Nuts and a turning roller end stand outside one side plate of a small pasta cutter, and this piece keeps flour and fingers away from them while letting the crank in. It nests in the plate's rim, which is 1.5 mm thick, stands 4 mm out from the plate's inner face and has a 1.5 mm radius at its inner foot; in mm rearward from the nip and up from the underside, the rim's outside has corners at (−31, 0), (15, 0), (46, 37) and (−22.5, 37), rounded 8, 7, 7 and 14 mm. An M3 threaded standoff, 4.2 mm across, ends at (0, 12), 14 mm out from the inner face, and an 11.88 mm crank socket turns at (8.5, 21) and ends 16 mm out; the piece sees only hand loads and a dry brush, and 40,000 are needed a year.

Only hands load it, so 0.5 mm DC01 is enough, drawn in one piece and chromed. I set its outline 2 mm inside the rim's outside. That leaves 0.5 mm to the rim's wall, and the edge comes to rest in the 1.5 mm foot radius, which centres the cap as it is pulled down.

One countersunk screw does the pulling. It sits in a dimple 1.5 mm deep, whose floor lands on the standoff, so tightening can't cave the face in, and the head finishes flush.

The outer face lies 16 mm out, level with the socket's end, so the cap takes nothing from the crank's engagement. A 13 mm hole leaves 0.56 mm round the turning socket. The walls open by 3° toward the mouth and the outer edge has a 4.5 mm radius, both to suit the draw.

The part in FreeCAD (millimetres):

```python
"""Crank cap.

x = 0 is the cap's open edge, 1.88 mm out from the plate's inner face, and outward is -x.
y runs rearward from the nip and z up from the underside.
"""

from math import degrees, radians, sqrt, tan

import FreeCAD as App
import Part
from FreeCAD import Vector

CRANK_END = -1
AXIS_Y, AXIS_Z = 8.5, 21  # the crank socket's axis
HALF = 72.5  # to the inner face of a side plate
SOCKET_BEARING_D = 12
HEIGHT, FOOT_FRONT, FOOT_REAR = 37, -31, 15
FRONT_SLOPE = 13
MOUNT_SLOPE = 40  # the rear edge follows the pasta machine's sloping face
CORNERS = [(FOOT_FRONT, 0), (FOOT_REAR, 0), (FOOT_REAR + HEIGHT * tan(radians(MOUNT_SLOPE)), HEIGHT),
           (FOOT_FRONT + HEIGHT * tan(radians(FRONT_SLOPE)), HEIGHT)]
CORNER_R = [8, 7, 7, 14]
PLATE_T = 1.5
RIM_R = 3
CAP_T, CAP_INSET, CAP_DRAFT, CAP_R = 0.5, 2, 3, 4.5
CAP_SEAT = HALF + RIM_R - sqrt((RIM_R - PLATE_T) ** 2 - (RIM_R - CAP_INSET) ** 2)  # its edge centres in the rim's radius
CAP_END = 88.5
CAP_DEPTH = CAP_END - CAP_SEAT
CRANK_HOLE = SOCKET_BEARING_D + 1
SCREW_AT = (0, 12)
SCREW_HOLE = 3.4
STANDOFF_L = 14
DIMPLE_D, DIMPLE_H, DIMPLE_R = 3.7, CAP_END - HALF - STANDOFF_L - CAP_T, 0.5  # takes the screw's head flush

X_AXIS = Vector(1, 0, 0)


def outline():
    """The side plate's shape over its rim."""
    # each corner's arc, as its centre, its radius and the outward normals at its start and end
    points = [Vector(0, *corner) for corner in CORNERS]
    arcs = []
    for i, radius in enumerate(CORNER_R):
        before, corner, after = points[i - 1], points[i], points[(i + 1) % len(points)]
        start = (corner - before).cross(X_AXIS).normalize()
        end = (after - corner).cross(X_AXIS).normalize()
        centre = corner - (start + end) * (radius / (1 + start.dot(end)))
        arcs.append((centre, radius, start, end))
    return arcs


def drafted_outline(inset, length):
    """The outline drawn in by the inset, then drafted along x."""
    levels = [(0, inset), (length, inset + length * tan(radians(CAP_DRAFT)))]
    arcs = outline()
    sides = []
    rings = [[], []]
    for arc, next_arc in zip(arcs, arcs[1:] + arcs[:1]):
        centre, radius, start, end = arc
        next_centre, next_radius, next_start, _ = next_arc
        middle = (start + end).normalize()
        a, m, b, c = [
            [origin + X_AXIS * x + normal * (r - d) for x, d in levels]
            for origin, r, normal in [(centre, radius, start), (centre, radius, middle),
                                      (centre, radius, end), (next_centre, next_radius, next_start)]
        ]
        slant = Part.LineSegment(a[0], a[1]).toShape()
        sides.append(slant.revolve(centre, X_AXIS, degrees(start.getAngle(end))))
        sides.append(Part.Face(Part.makePolygon([b[0], c[0], c[1], b[1], b[0]])))
        for i, ring in enumerate(rings):
            ring.append(Part.Arc(a[i], m[i], b[i]).toShape())
            ring.append(Part.LineSegment(b[i], c[i]).toShape())
    ends = [Part.Face(Part.Wire(ring)) for ring in rings]
    return Part.makeSolid(Part.makeShell(sides + ends))


def cap_form(inset):
    """The shell that an end cap is drawn to, filled: its outside at inset 0, its inside at one thickness."""
    end = CAP_DEPTH - inset
    floor_r = DIMPLE_D / 2 + inset * tan(radians(45 / 2))
    dimple = Part.makeCone(floor_r, floor_r + DIMPLE_H, DIMPLE_H,
                           Vector(end - DIMPLE_H, *SCREW_AT), X_AXIS)
    form = drafted_outline(CAP_INSET + inset, end)
    end_edges = [edge for edge in form.Edges if edge.BoundBox.XMin > end - 1e-3]
    form = form.makeFillet(CAP_R - inset, end_edges).cut(dimple)
    mouth = Vector(end, *SCREW_AT)
    dimple_edge = min(form.Edges, key=lambda edge: (edge.CenterOfMass - mouth).Length)
    return form.makeFillet(DIMPLE_R + CAP_T - inset, [dimple_edge])


def cap_holes(hand):
    return [(SCREW_AT, SCREW_HOLE), ((AXIS_Y, AXIS_Z), CRANK_HOLE)] if hand == CRANK_END else [(SCREW_AT, SCREW_HOLE)]


hand = CRANK_END

cap = cap_form(0).cut(cap_form(CAP_T))
for at, d in cap_holes(hand):
    cap = cap.cut(Part.makeCylinder(d / 2, CAP_DEPTH, Vector(0, *at), X_AXIS))
if hand < 0:
    cap = cap.mirror(Vector(0, 0, 0), X_AXIS)

result = cap
Part.show(result)
```
